- Base of a robot's soldering head: it feeds the wire and carries the iron's bracket.
- Datum: tool flange face, z = 0 outward; the roll axis; x and y across.
- Flange: ISO 9409-1-31.5-4-M5, 40 mm pilot, 5 mm dowel at y = 15.75. A fixed wrist ring lies 6 mm behind the face.
- Feed motor: 10 mm across, along x, axis at y = 0, z = 7. Its 10 mm wheel spans x = 23.4 to 30.5.
- Wire: runs toward +y at x = 28, z = 1.5, from the reel past the wheel into a 2.5 mm guide tube.
- A pinch lever pivots on the face x = 31, at y = 9.5, z = −2. A lid goes beside it, with M2 screws at (y, z) = (11, 6) and (19, 8).
- Reel: 15 mm across, on an M3 screw in a face x = 24, at y = −16.5, z = 10.
- Bracket: seat at z = 16; M3 at (x, y) = (−8, 19.5) and (−28, −14.5); 3 mm dowels at (−8, −21) and (−17.5, 7).
- Feed clamp, also at z = 16: M3 at (x, y) = (19.5, 16), and at (15, 0) an M3 whose tip holds the motor.
- Post for the tool's cables: M3 on a face y = −20, at x = −26, z = 1.
- Load: 10 N on the iron's tip, 142 mm out and 47 mm off axis.
- 150 a year.

Wire, wheel and lever must line up to tenths of a millimetre, so one piece holds them all. I mill it from a block of 6061-T6.

It is 21 mm high. A skirt reaches 5 mm down over the flange as its pilot, and stays 1 mm clear of the wrist's ring. Round the flange the outline widens to 45 mm, which leaves a 2.5 mm wall.

The motor lies across the block in a reamed bore, with 2 mm of metal between it and the flange. The four flange screws sit in counterbores 11 mm deep, which pass the motor's bore with 1.4 mm to spare.

A slot 12 mm wide holds the wheel. It is open toward the flange side for the roller, and open at x = 31 for fitting. The guide tube's hole runs in close to the nip, so little wire is left unsupported.

An ear at the far corner takes one of the bracket's two screws. They stand 39 mm apart that way, which helps against the off-axis load on the tip.

The reel's rim runs 1 mm from the wall at y = −8. Left whole, the corner's 2.6 mm radius would stand 0.55 mm proud of the face x = 24 there, and the reel has only 0.5 mm of end play, so it would rub. A spot face 16 mm across round the reel's screw, level with x = 24, clears the radius from under the rim, with 0.5 mm to spare all round.

The part in CadQuery (millimetres):

```python
"""Feeder block. Here the tool flange's face is at z = 72, so z is the brief's plus 72; x and y are the same."""

import math
import cadquery as cq

X, Y, Z = cq.Vector(1, 0, 0), cq.Vector(0, 1, 0), cq.Vector(0, 0, 1)
PITCH = {2: 0.4, 2.5: 0.45, 3: 0.5, 4: 0.7, 5: 0.8, 6: 1}  # ISO metric coarse
CLEAR = {2: 2.4, 2.5: 2.9, 3: 3.4, 4: 4.5, 5: 5.5, 6: 6.6}  # ISO 273 medium
FIRM = 0.02


def circle_of(d, count, start=0):
    angles = [math.radians(start + 360 * k / count) for k in range(count)]
    return [(d / 2 * math.cos(a), d / 2 * math.sin(a)) for a in angles]


def at_x(x, spots):
    return [(x, y, z) for y, z in spots]


def at_y(y, spots):
    return [(x, y, z) for x, z in spots]


def at_z(z, spots):
    return [(x, y, z) for x, y in spots]


def drilled(d, points, out, depth, through=True, pilot=None, bore=None):
    """Cutters for a row of like holes. points: their mouths; out: the way out of them; pilot: diameter and full depth of the drill that opens them; bore: (diameter, depth) of a counterbore.

    Threads are plain at the major diameter; a blind hole ends in its drill's point.
    """
    profile = [(0, 1)]
    if bore:
        profile += [(bore[0] / 2, 1), (bore[0] / 2, -bore[1]), (d / 2, -bore[1])]
    else:
        profile += [(d / 2, 1)]
    if through:
        profile += [(d / 2, -depth - 1), (0, -depth - 1)]
    else:
        core, deep = pilot or (d, depth)
        if pilot:
            profile += [(d / 2, -depth), (core / 2, -depth)]
        profile += [(core / 2, -deep), (0, -deep - core / 2 * math.tan(math.radians(20)))]
    tool = cq.Workplane("XZ").polyline(profile).close().revolve(360, (0, 0), (0, 1)).val()
    return [tool.moved(cq.Plane(origin=p, normal=out).location) for p in points]


def passing(m, points, out, depth, **more):
    return drilled(CLEAR[m], points, out, depth, **more)


def tapped(m, points, out, depth, through=False):
    return drilled(m, points, out, depth, through, pilot=(round(m - PITCH[m], 2), depth + 2 * PITCH[m]))


def reamed(d, points, out, depth, through=False):
    return drilled(d, points, out, depth, through, pilot=(round(d - 0.2, 1), depth + 0.8))


def pin_seats(d, points, out, depth, through=False):
    """Reamed under size, so that an m6 pin is tight at both ends of its tolerance."""
    return reamed(d - FIRM, points, out, depth, through)


def origin_mark(point, out):
    """A dimple. Lined up with one on the wrist's ring, it finds the roll motor's turn, and the motor's encoder finds the rest."""
    return drilled(1.5, [point], out, 1, False)


FLANGE_Z = 72
FLANGE_D = 40
FLANGE_SCREWS = circle_of(31.5, 4, 45)
FLANGE_DOWEL = [(0, 15.75)]
FEEDER, FEEDER_TAIL, FEEDER_BOSS_D = ((-12, 31), (-8, 23), (67, 88)), ((-12, 24), (-25, 0), (67, 88)), 45
FEEDER_EAR, HEAD_POST = ((-32, 0), (-20, -9), (67, 88)), (-26, -20, 73)  # the ear takes a screw of the bracket, and the post that the tool lines are tied to
FEEDER_LID_SCREWS = [(11, 78), (19, 80)]
SOLDER_D = 1
WHEEL_D = 10
WIRE_X = 28
WHEEL_Z = 79
WHEEL_ROOM = 23
FEED_MOTOR_D = 10
WIRE_Z = WHEEL_Z - (WHEEL_D + SOLDER_D) / 2
LEVER_PIVOT = (9.5, 70)
GUIDE_D = 2.5
GUIDE_SCREW = (WIRE_X, 17)
REEL = (-16.5, 82)
REEL_FACE_D = 16  # spot face that clears the corner's radius from under the rim of the 15 mm reel
FEED_CLAMP_SCREWS = [(19.5, 16), (15, 0)]
BRACKET_SCREWS = [(-8, 19.5), (-28, -14.5)]
BRACKET_DOWELS = [(-8, -21), (-17.5, 7)]
FEEDER_BLOCK_HOLES = [
    passing(5, at_z(88, FLANGE_SCREWS), Z, 88 - FLANGE_Z, bore=(9.5, 11)),
    drilled(5.1, at_z(FLANGE_Z, FLANGE_DOWEL), -Z, 6, False),
    tapped(3, at_z(88, BRACKET_SCREWS + FEED_CLAMP_SCREWS[:1]), Z, 7),
    tapped(3, at_z(88, FEED_CLAMP_SCREWS[1:]), Z, 4, True),
    reamed(FEED_MOTOR_D, at_x(WHEEL_ROOM, [(0, WHEEL_Z)]), X, WHEEL_ROOM + FEEDER_BOSS_D / 2, True),
    tapped(2, at_x(31, [*FEEDER_LID_SCREWS, LEVER_PIVOT]), X, 5.8),
    tapped(3, at_x(24, [REEL]), X, 5.8),
    pin_seats(3, at_z(88, BRACKET_DOWELS), Z, 5),
    tapped(3, [HEAD_POST], -Y, 5.8),
    origin_mark((-FEEDER_BOSS_D / 2, 0, 69), -X),
    drilled(GUIDE_D + 0.1, at_y(23, [(WIRE_X, WIRE_Z)]), Y, 17),
    drilled(1.5, at_y(-8, [(WIRE_X, WIRE_Z)]), -Y, 2),
    tapped(2.5, at_z(FEEDER[2][0], [GUIDE_SCREW]), -Z, 5.3, True),
]


def block(box):
    (x0, x1), (y0, y1), (z0, z1) = box
    return cq.Workplane("XY", origin=(x0, y0, z0)).box(x1 - x0, y1 - y0, z1 - z0, centered=False)


low, high = FEEDER[2]
feeder = (
    block(FEEDER)
    .union(block(FEEDER_TAIL))
    .union(block(FEEDER_EAR))
    .union(cq.Workplane("XY", origin=(0, 0, low)).circle(FEEDER_BOSS_D / 2).extrude(high - low))  # round the flange
)
nooks = (FEEDER[0][0], 19), (-20.6, FEEDER_EAR[1][1]), (FEEDER[0][0], FEEDER_EAR[1][0]), (FEEDER_TAIL[0][1], FEEDER[1][0])
corners = [feeder.edges("|Z").edges(cq.selectors.NearestToPointSelector((x, y, (low + high) / 2))).val() for x, y in nooks]
feeder = feeder.newObject(corners).fillet(2.6)

# ISO 9409-1 pilot
feeder = feeder.cut(cq.Workplane("XY", origin=(0, 0, low)).circle(FLANGE_D / 2).extrude(FLANGE_Z - low))

wheel_room = (
    cq.Workplane("YZ", origin=(WHEEL_ROOM, 0, 0))
    .center(0, (WHEEL_Z + 60) / 2)
    .slot2D(WHEEL_Z - 60 + 12, 12, 90)
    .extrude(FEEDER[0][1] - WHEEL_ROOM)
)
reel_face = (
    cq.Workplane("YZ", origin=(FEEDER_TAIL[0][1], 0, 0))
    .center(*REEL)
    .circle(REEL_FACE_D / 2)
    .extrude(FEEDER[0][1] - FEEDER_TAIL[0][1])
)
feeder = feeder.cut(wheel_room).cut(reel_face)

for row in FEEDER_BLOCK_HOLES:
    for tool in row:
        feeder = feeder.cut(tool)

result = feeder
```
